- Removable lid over a servo motor's encoder, opened for service.
- Datum: its joint face on the motor's axis; forward is into the motor.
- It closes a shield with a 90 mm bore, 5.5 deep. The shield's outline is 99 mm square, with its corners cut out square to leave 65 mm flats, and a 5.5 mm bevel across the inside of each cut, 50 mm from the axis. Open screw pockets in the two side faces take all that lies over 40 mm out to the side and over 22 mm above or below the axis, which leaves 44 mm of flat there; their inner corners have a 5 mm radius, which keeps them 2.5 mm off the bore.
- Four M4 threads in the shield, 5.1 mm deep, at (±28.5, ±44.5).
- The encoder's back, 61 mm across, stands 3.5 mm forward of the joint.
- Room behind: 10 mm.
- No load but handling. Dust and splashed water must stay out, IP64. The joint will stick after years of heat.
- 5,000 a year.

A lid with a sealed spigot and a shaped outline suits die casting in A380. Only its joint side is turned; the holes are drilled and the outside is painted.

The spigot is 89.97 mm across and 5 mm long, with a 3.5 mm wall and a groove for a 1.5 mm O-ring. The seal works on the bore, so it doesn't depend on how hard four small screws pull.

The plate is 2 mm thick at the screws, which leaves an M4 × 6 screw 4 mm of thread. Between the two screw ledges a panel rises to 3.2 mm, and a 1.2 mm dish inside brings it back to 2 mm, so the wall stays even across the middle. Round the dish the panel is thicker: 3.2 mm outside the spigot and 3.7 mm just inside it. The dish also adds room behind the encoder.

Two notches, 8 mm wide and 1.2 mm deep, lie in opposite corners of the joint. A screwdriver there lifts a stuck lid without marking the sealing bore.

The model, in CadQuery:

```python
"""Rear cover. The joint face is z = 0; Z points forward, into the motor, and Y up."""

import math
import cadquery as cq

SIDE = 100
HALF = SIDE / 2
FLAT = 33  # half the width of each flat, between the corner channels
FACET = 5.5
EDGE_R = 1.5
REAR_LEN = 31.5
LEAD_IN = 0.5
STOCK = 0.5
DRAFT = 0.8
CORE_DRAFT = 3
CAST_R, SOFT_R = 1.2, 0.8
SCREW_OUT, SCREW_ACROSS = 45, 28.5
SIDE_SCREWS = [(i * SCREW_OUT, j * SCREW_ACROSS) for i, j in ((1, 1), (-1, 1), (-1, -1), (1, -1))]
M4_CLEAR = 4.5
COVER_REGISTER_D = 90
REGISTER_PLAY = 0.03
REGISTER_LEN = 5
REGISTER_WALL = 3.5
GROOVE_W = 2
GROOVE_DEPTH = 1.15
GROOVE_FROM = 1.5
POCKET_FROM, POCKET_OUT, POCKET_ACROSS, POCKET_R = 7, 40.5, 22.5, 4.5
COVER_T, PANEL_T, PANEL_HALF = 2, 3.2, 39
COVER_DISH_D, COVER_DISH = 76, 1.2
COVER_SCREWS = [(j * SCREW_ACROSS, i * 44.5) for i, j in ((1, 1), (-1, 1), (-1, -1), (1, -1))]
PRY_ANGLES, PRY_FROM, PRY_W, PRY_DEPTH, PRY_R = (45, 225), 46.8, 8, 1.2, 2.5  # two opposite notches for a screwdriver


def slope(angle):
    return math.tan(math.radians(angle))


def turned(points):
    """A solid turned about Z from (radius, z) points; a third number rounds that corner."""
    outline = [p[:2] for p in points]
    section = cq.Sketch().polygon(outline + outline[:1])
    for r, z, radius in (p for p in points if len(p) > 2):
        section = section.reset().vertices(cq.selectors.NearestToPointSelector((r, z, 0))).fillet(radius)
    return cq.Workplane("XZ").placeSketch(section.reset()).revolve(360, (0, 0, 0), (0, 1, 0))


def body_outline(inset=0.0, draft=0.0):
    """The section of the body: four flats and four corner channels, drawn in all round by the draft."""
    half, flat = HALF - inset - draft, FLAT - inset - draft
    facet = FACET + (2 - math.sqrt(2)) * draft
    quarter = [(half, flat), (flat + facet, flat), (flat, flat + facet), (flat, half)]
    points = [(x * c - y * s, x * s + y * c) for c, s in ((1, 0), (0, 1), (-1, 0), (0, -1)) for x, y in quarter]
    inner = flat + facet + 0.01
    return (
        cq.Sketch()
        .polygon(points + points[:1])
        .vertices(">X or <X or >Y or <Y")
        .fillet(EDGE_R - draft)
        .reset()
        .vertices(cq.selectors.BoxSelector((-inner, -inner, -1), (inner, inner, 1)))
        .fillet(CAST_R + draft)
        .reset()
    )


def screw_pocket(x, y, grow=0.0):
    """The section of the rear screw pocket round the screw at x, y."""
    size = 20
    center = (math.copysign(POCKET_OUT + size / 2, x), math.copysign(POCKET_ACROSS + size / 2, y))
    return (
        cq.Sketch()
        .push([center])
        .rect(size + 2 * grow, size + 2 * grow)
        .reset()
        .vertices()
        .fillet(POCKET_R + grow)
        .reset()
    )


def pocket_lip(edge, length):
    """Whether this is a long edge where a rear screw pocket breaks out of the body."""
    if not length - 0.1 < edge.BoundingBox().zlen < length + 1:
        return False
    x, y = abs(edge.Center().x), abs(edge.Center().y)
    on_flat = x > HALF - 1 and y < POCKET_ACROSS + 0.1
    in_channel = POCKET_OUT - 1 < x < POCKET_OUT + 0.1 and y > FLAT - 1
    return on_flat or in_channel


def cover_plate(thickness):
    """The plate as cast, with stock on the joint face."""
    inset, grow = (REAR_LEN + STOCK) * slope(DRAFT), (REAR_LEN - POCKET_FROM) * slope(1)
    draft = (thickness + STOCK) * slope(CORE_DRAFT)
    top, bottom = cq.Location((0, 0, STOCK)), cq.Location((0, 0, -thickness))

    plate = (
        cq.Workplane("XY")
        .placeSketch(body_outline(inset).moved(top), body_outline(inset, draft).moved(bottom))
        .loft()
    )
    for x, y in SIDE_SCREWS:
        pocket = (
            cq.Workplane("XY")
            .placeSketch(screw_pocket(x, y, grow).moved(top), screw_pocket(x, y, grow + draft).moved(bottom))
            .loft()
        )
        plate = plate.cut(pocket)
    plate = plate.edges().filter(lambda e: pocket_lip(e, thickness)).fillet(SOFT_R + 0.3)
    return plate.faces("<Z").edges().fillet(SOFT_R)


# The screws stand on two ledges, above and below the raised panel
rise = PANEL_T - COVER_T
ledges = (
    cq.Workplane("YZ")
    .polyline([
        (PANEL_HALF - rise, -PANEL_T),
        (HALF, -PANEL_T),
        (HALF, SOFT_R - COVER_T),
        (PANEL_HALF + SOFT_R, SOFT_R - COVER_T),
    ])
    .close()
    .extrude(HALF, both=True)
    .mirror("XZ", union=True)
)

# The register as cast, still full inside, on the raw joint face
outer, end = COVER_REGISTER_D / 2 + STOCK, REGISTER_LEN + STOCK
foot = outer + REGISTER_LEN * slope(CORE_DRAFT)
register_stock = turned([(0, 0), (foot + 1, 0), (foot + 1, STOCK), (foot, STOCK, 0.6), (outer, end), (0, end)])

bore = COVER_REGISTER_D / 2 - REGISTER_WALL
dish = turned([
    (0, end),
    (bore, end),
    (bore - 0.3, STOCK, CAST_R),
    (COVER_DISH_D / 2, STOCK),
    (COVER_DISH_D / 2 - 2, -COVER_DISH, CAST_R),
    (0, -COVER_DISH),
])

casting = cover_plate(PANEL_T).cut(ledges).union(cover_plate(COVER_T)).union(register_stock).cut(dish)

# What the lathe takes off the joint face and its register with the O-ring groove
reach = 75
r = (COVER_REGISTER_D - REGISTER_PLAY) / 2
root, inside = COVER_REGISTER_D / 2 - GROOVE_DEPTH, COVER_REGISTER_D / 2 - REGISTER_WALL - 2
register_cut = turned([
    (reach, 0),
    (r, 0),
    (r, GROOVE_FROM),
    (root, GROOVE_FROM),
    (root, GROOVE_FROM + GROOVE_W),
    (r, GROOVE_FROM + GROOVE_W),
    (r, REGISTER_LEN - LEAD_IN),
    (r - LEAD_IN, REGISTER_LEN),
    (inside, REGISTER_LEN),
    (inside, REGISTER_LEN + 2),
    (reach, REGISTER_LEN + 2),
])

screw_holes = cq.Workplane("XY").pushPoints(COVER_SCREWS).circle(M4_CLEAR / 2).extrude(2 * PANEL_T, both=True)

pry_notches = (
    cq.Workplane("XY")
    .polarArray(PRY_FROM + PRY_W, PRY_ANGLES[0], 360, len(PRY_ANGLES))
    .rect(2 * PRY_W, PRY_W)
    .extrude(-PRY_DEPTH)
    .edges("|Z")
    .fillet(PRY_R)
)

result = casting.cut(register_cut).cut(screw_holes).cut(pry_notches)
```
